- Drives both chains of a chip conveyor at about 6 rpm, in either direction. 300 a year.
- Positions are from the machine's middle, positive toward the drive.
- Two sprockets: bore 30 mm, hubs 46 mm long with inner ends at ± 66.4, keys 8 × 7 × 40. Their teeth must stand in line.
- Two UCP 206 bearings: bore 30, centred at ± 152, inner rings ending at ± 174.2.
- Gearmotor's hollow shaft: bore 28, from 193 to 325, key 8 × 7 × 90, mouth chamfered to 30. A ring 28 × 40 × 2 goes before it.
- A disc on the hollow shaft's outer end is held by an M8 bolt on the axis and driven by a 3 mm pin 8.5 off it.
- The belt passes 30.8 mm from the axis.
- In a jam: 265 N·m, and 6.4 kN of pull that may all act on one chain, 108.8 from the middle.
- Coolant and chips reach it.

Sprockets and bearings go on from the ends, so the diameters fall outward: 35 mm in the middle, 30 at the seats, 28 in the gearmotor. The shoulders of the 35 mm body stand 132.8 mm apart and set the chains' gauge.

The hardest place is the drive-side sprocket's keyway. With all the pull there, the bearing takes 5.5 kN at 43.2 mm, or 237 N·m. On the 26 mm left under the keyway, bending is 137 and torsion 77 N/mm², together 191. That is close to S235's yield, so I use C45, turned, with ground seats.

All three keyways lie in one line, which keeps the teeth in line.

The step to 28 mm has only a 0.3 mm chamfer, which leaves the ring a flat of 0.7 mm. The ring is needed because the hollow shaft's chamfer is as wide as the step.

The shaft ends at 324 mm, 1 mm inside the hollow shaft, so the end bolt clamps the disc on the hollow shaft.

CAD program (build123d, mm):

```python
"""Head shaft. Ground h7 seats for inserts and sprockets, whose shoulders set the chains' gauge. The stub is the keyed shaft 28 of a worm box 075."""

from math import atan2, cos, degrees, radians, sin
from build123d import *

EDGE, LEAD_IN, CENTRE_ANGLE = 0.5, 1, 60  # chamfers and centre holes of turned pieces
M4 = 4
M5 = 5
M6 = 6
M8 = 8
M10 = 10
M12 = 12
COARSE_PITCH = {M4: 0.7, M5: 0.8, M6: 1, M8: 1.25, M10: 1.5, M12: 1.75}
TAP_DRILL = {size: round(size - pitch, 1) for size, pitch in COARSE_PITCH.items()}
CHAIN_Y = 108.8
SHAFT_D = 30
SHAFT_NEAR_END = 178
SHAFT_BODY_D, SHAFT_FIT, UNDERCUT, END_THREAD = 35, 0.02, (2, 0.3), (M8, 20, 25)  # thread: size, length, drilled depth
TOOTH_W = 7.2
HUB_L = 46
KEY_W = 8
KEY_IN_SHAFT = 4
SPROCKET_KEY_L = 40
DRIVE_KEY_L = 90
DRIVE_Y = 196
DRIVE_BORE = 28
SUPPORT_RING = (40, DRIVE_BORE, 2)  # DIN 988, between the step of the shaft and the hollow shaft
STEP_EDGE, STEP_UNDERCUT = 0.3, 0.9  # they leave the step a flat face for the ring's sharp bore
BOX_W = 114
SPIGOT_H = 3
LIMITER_L = 12
CAM_PIN_D = 3
CAM_PIN_X, CAM_PIN_DEPTH = -8.5, 9
SIDES = NEAR, FAR = -1, 1
DRIVE_FACE = DRIVE_Y + BOX_W
CAM_Y = DRIVE_FACE + SPIGOT_H + LIMITER_L


def toward(point, heading, length):
    return point[0] + length * cos(radians(heading)), point[1] + length * sin(radians(heading))


def bearing(a, b):
    return degrees(atan2(b[1] - a[1], b[0] - a[0]))


def facing(side):
    """Turns a piece's z out of that side of the machine."""
    return Rot(-90 * side, 0, 0)


def chamfered(corners, sizes):
    """A half section of (radius, place along the axis), with its corners cut back by these sizes."""
    points = []
    for k, (corner, size) in enumerate(zip(corners, sizes)):
        neighbours = corners[k - 1], corners[(k + 1) % len(corners)]
        points += [toward(corner, bearing(corner, other), size) for other in neighbours] if size else [corner]
    return points


WHEEL_FACE = CHAIN_Y + TOOTH_W / 2  # the outer face of sprockets and tail wheels
HUB_Y = WHEEL_FACE - HUB_L / 2
DRIVE_KEY_Y = DRIVE_Y + BOX_W / 2
SHAFT_SHOULDER, SHAFT_STEP, SHAFT_FAR_END = WHEEL_FACE - HUB_L, DRIVE_Y - SPIGOT_H - SUPPORT_RING[2], CAM_Y - 1
SEAT_R, STUB_R = (SHAFT_D - SHAFT_FIT) / 2, (DRIVE_BORE - SHAFT_FIT) / 2
SHAFT_SEATS = [(SEAT_R, -SHAFT_SHOULDER, -SHAFT_NEAR_END, UNDERCUT[1]), (SEAT_R, SHAFT_SHOULDER, SHAFT_STEP, UNDERCUT[1]),
               (STUB_R, SHAFT_STEP, SHAFT_FAR_END, STEP_UNDERCUT)]  # radius, shoulder, end, depth of the undercut
KEYWAYS = [(-HUB_Y, SHAFT_D, SPROCKET_KEY_L), (HUB_Y, SHAFT_D, SPROCKET_KEY_L), (DRIVE_KEY_Y, DRIVE_BORE, DRIVE_KEY_L)]

size, length, drilled = END_THREAD
corners = [(0, -SHAFT_NEAR_END), (SEAT_R, -SHAFT_NEAR_END), (SEAT_R, -SHAFT_SHOULDER), (SHAFT_BODY_D / 2, -SHAFT_SHOULDER),
           (SHAFT_BODY_D / 2, SHAFT_SHOULDER), (SEAT_R, SHAFT_SHOULDER), (SEAT_R, SHAFT_STEP), (STUB_R, SHAFT_STEP),
           (STUB_R, SHAFT_FAR_END), (0, SHAFT_FAR_END)]
with BuildPart() as shaft:
    with BuildSketch():
        Polygon(*chamfered(corners, [0, LEAD_IN, 0, EDGE, EDGE, 0, STEP_EDGE, 0, LEAD_IN, 0]), align=None)
        for radius, shoulder, end, depth in SHAFT_SEATS:
            with Locations((radius - depth, shoulder)):  # run-out for the grinding wheel
                SlotOverall(SHAFT_D, UNDERCUT[0], align=(Align.MIN, Align.MIN if end > shoulder else Align.MAX), mode=Mode.SUBTRACT)
    revolve(axis=Axis.Y)
    for y, d, key in KEYWAYS:
        with BuildSketch(Plane.XY.offset(d / 2)), Locations((0, y)):
            SlotOverall(key, KEY_W, rotation=90)
        extrude(amount=-KEY_IN_SHAFT, mode=Mode.SUBTRACT)
    with Locations(Pos(0, SHAFT_FAR_END, 0) * facing(FAR)):
        CounterBoreHole(TAP_DRILL[size] / 2, size / 2, length, drilled)
        CounterSinkHole(size / 2, (size + LEAD_IN) / 2, size, CENTRE_ANGLE)  # takes the tailstock's centre
        with Locations((CAM_PIN_X, 0)):
            Hole(CAM_PIN_D / 2, CAM_PIN_DEPTH)

result = shaft.part
```
